The barrel of a small air cylinder joins its two covers and is the track for the piston. Take z = 0 at the front cover's face; the rear cover's face is at z = 69.

Each cover enters with a 24.94 mm spigot. Each spigot has a round groove, 2.5 mm in radius, centred 2.7 mm from the cover's face, with its bottom at 23.4 mm diameter. Between 6.5 and 8.5 mm from the face it carries an O-ring made for a 25 mm bore. The piston seal, 26 mm across when free, is pushed in from one end and then slides 25 mm at up to 800 mm/s.

Proof pressure is 1.5 MPa, which pulls the covers apart with 736 N. Switches strapped outside must sense a magnet in the piston. It is wiped down wet. The joint needn't come apart. We use 50,000 a year.

Austenitic 304 resists the wet and passes the magnet's field. I buy it as cylinder tube with the 25 mm bore already finished, 26.9 mm outside, so the shop saws it, faces it to 69 mm and chamfers the ends.

The 0.95 mm wall sees 1.5 × 25 / (2 × 0.95) = 20 MPa at proof. It is also thin enough to be rolled down into the covers' grooves once they are fitted. That makes a bead 0.8 mm deep at each end, with no extra pieces. The bead's offset bends the wall to about 48 MPa under the 736 N, well below 304's yield.

Each end opens to 26 mm over 0.9 mm of length. That is the free size of the piston seal, so it enters without being cut.

CAD program (CadQuery, mm):

```python
"""Tube."""

import math

import cadquery as cq

BORE = 25
STROKE = 25
BODY_LENGTH = 76 + STROKE  # mounting shoulder to rear face
COVER_LENGTH = 16
TUBE_D = 26.9
TUBE_WALL = (TUBE_D - BORE) / 2
TUBE_LENGTH = BODY_LENGTH - 2 * COVER_LENGTH
TUBE_LEAD, TUBE_LEAD_LENGTH = 0.5, 0.9  # opens to the free size of the piston seal
ROLL_Z, ROLL_DEPTH, ROLL_BLEND = 2.7, 0.8, 0.8  # the rolled groove, from the cover's face
ROLL_SEAT_RADIUS = 2.5  # the half-round groove in the spigot
ROLL_CENTRE = BORE / 2 - ROLL_DEPTH + ROLL_SEAT_RADIUS


def tube_blank():
    """The tube before its ends are rolled."""
    wall = [
        (TUBE_D, 0),
        (TUBE_D, TUBE_LENGTH),
        (BORE + 2 * TUBE_LEAD, TUBE_LENGTH),
        (BORE, TUBE_LENGTH - TUBE_LEAD_LENGTH),
        (BORE, TUBE_LEAD_LENGTH),
        (BORE + 2 * TUBE_LEAD, 0),
    ]
    return (
        cq.Workplane("XZ")
        .polyline([(d / 2, z) for d, z in wall])
        .close()
        .revolve(360, (0, 0, 0), (0, 1, 0))
    )


tube = tube_blank()

# Each end is rolled down into the groove of its cover
mid_wall = (TUBE_D - TUBE_WALL) / 2
half_width = math.sqrt(ROLL_SEAT_RADIUS**2 - (ROLL_CENTRE - mid_wall) ** 2)
for z in (ROLL_Z, TUBE_LENGTH - ROLL_Z):
    bead = (
        cq.Workplane("XZ")
        .moveTo(mid_wall, z - half_width)
        .threePointArc((ROLL_CENTRE - ROLL_SEAT_RADIUS, z), (mid_wall, z + half_width))
        .close()
        .revolve(360, (0, 0, 0), (0, 1, 0))
    )
    groove = (
        cq.Workplane("XZ", origin=(ROLL_CENTRE, 0, z))
        .circle(ROLL_SEAT_RADIUS - TUBE_WALL)
        .revolve(360, (-ROLL_CENTRE, 0, 0), (-ROLL_CENTRE, 1, 0))
    )
    tube = tube.union(bead).cut(groove)

rims = tube.edges("%CIRCLE").filter(lambda e: abs(e.radius() - TUBE_D / 2) < 1e-6)
result = rims.sort(lambda e: e.Center().z)[1:-1].fillet(ROLL_BLEND)
```
